A rover's steering head needs a short link back to its upper frame. One link a year is wanted.

Take as datum the middle of the front face of the frame's crossbar, a 25 mm square steel tube lying across the rover.
- The steering head is a steel tube of 34 mm outside diameter.
- Its axis crosses datum height 50 mm ahead, and leans back by 18° toward the top.
- The back of its upper rim is 8 mm above datum height. A bush flange of 28 mm diameter sits on that end and must stay free.

In a jolt, the struts below the head can push it up with 1,130 N. The link is exposed to rain and must not hold water.

The gap behind the head is only about 32 mm, so strength comes cheaply and fit decides the shape. I use 25 mm square S235 tube, matching the crossbar. The link slopes down to the head by 16°, so its sawn back end is 26 mm high: flush with the crossbar on top, and 1 mm lower underneath.

The blank is 58 mm long. Its back end is mitred at 16°. A 34 mm hole saw, set 34° off square for the head's 18° and the link's 16°, then cuts the whole front end into a saddle. The upward jolt acts 50 mm ahead of the crossbar: 1,130 N × 50 mm = 57 N m. With 3 mm walls and rounded corners this gives about 36 MPa, to which the slope adds 1 MPa of thrust, and the wall is easy to weld to a thick head tube.

The slope is there for the upper weld. A level link's top would stand about 4 mm above the head's back rim. Its top wall is 3 mm thick, so its underside would miss the rim by about 1 mm and leave a slot that lets rain in, and a bead that closed the slot could run on to the bush flange's seat. The sloping link's top meets the head about 5 mm below the rim. A 3 mm fillet fits there with 2 mm of bare tube above it, so the joint is welded shut all round and the flange's seat stays free. The model doesn't show the welds. A 4 mm hole below, near the low end, vents and drains the tube; less than a drop stays ahead of it.

CAD program (FreeCAD, mm):

```python
"""Top tube. The origin is the middle of the finished length and z points up; the crossbar's end, with the brief's datum, is at x = 23."""

import FreeCAD as App
import Part
from FreeCAD import Vector

X, Y, Z = Vector(1, 0, 0), Vector(0, 1, 0), Vector(0, 0, 1)
VENT = 4  # one vent and drain under each closed tube
TYRE_R = 165
AXLE_Z = TYRE_R
HIGH_TUBE = (25, 25, 1.5, 2.5)
HIGH = HIGH_TUBE[0]
FRAME_Z = 432
MEMBER_Y = (133, 710)  # front faces of the frame's two crossbars; the link meets the first
RAKE = 18
RAKED = App.Placement(Vector(0, 0, AXLE_Z), App.Rotation(X, -RAKE))
HEAD_D = 34
HEAD_FROM = 200
HEAD_L = 82
TOP_TUBE, TOP_TUBE_L = (HIGH, HIGH, 3, 4), 46
TOP_TUBE_BLANK, TOP_TUBE_SLOPE = 58, 16  # the slope takes the upper weld below the head's rim


def bore(piece, point, way, d, depth):
    """Cuts a flat-ended hole from point along way in the piece."""
    return piece.cut(Part.makeCylinder(d / 2, depth, point, way))


def rounded_bar(length, width, height, corner):
    """Solid bar along x, about its middle, with rounded long edges."""
    bar = Part.makeBox(length, width, height, Vector(-length / 2, -width / 2, -height / 2))
    return bar.makeFillet(corner, [e for e in bar.Edges if e.BoundBox.XLength > length / 2])


def box_tube(section, length, holes=()):
    """Rectangular tube along x, about its middle."""
    width, height, wall, corner = section
    tube = rounded_bar(length, width, height, corner).cut(
        rounded_bar(length, width - 2 * wall, height - 2 * wall, corner - wall)
    )
    for x, d in holes:
        tube = bore(tube, Vector(x, 0, -height / 2), Z, d, wall)
    return tube


TOP_TUBE_HOLES = [(-16, VENT)]  # near the low end, clear of the weld
TOP_TUBE_AT = App.Placement(Vector(0, MEMBER_Y[0] - TOP_TUBE_L / 2, FRAME_Z - HIGH / 2), App.Rotation(Z, 90))
TOP_TUBE_NOTCH = TOP_TUBE_AT.inverse() * RAKED * App.Placement(Vector(0, 0, HEAD_FROM + HEAD_L + 20), App.Rotation())
TOP_TUBE_TILT = App.Placement(
    Vector(TOP_TUBE_L / 2, 0, HIGH / 2), App.Rotation(Y, -TOP_TUBE_SLOPE)
) * App.Placement(
    Vector(2 - TOP_TUBE_BLANK / 2, 0, -HIGH / 2), App.Rotation()
)  # about the crossbar's top edge, with 2 mm to saw off

part = box_tube(TOP_TUBE, TOP_TUBE_BLANK, TOP_TUBE_HOLES).transformed(TOP_TUBE_TILT.toMatrix())
part = bore(part, TOP_TUBE_NOTCH.Base, TOP_TUBE_NOTCH.Rotation.multVec(Vector(0, 0, -1)), HEAD_D, 70)
part = part.cut(Part.makeBox(50, 100, 100, Vector(TOP_TUBE_L / 2, -50, -50)))  # the crossbar's end

result = part.removeSplitter()
Part.show(result)
```
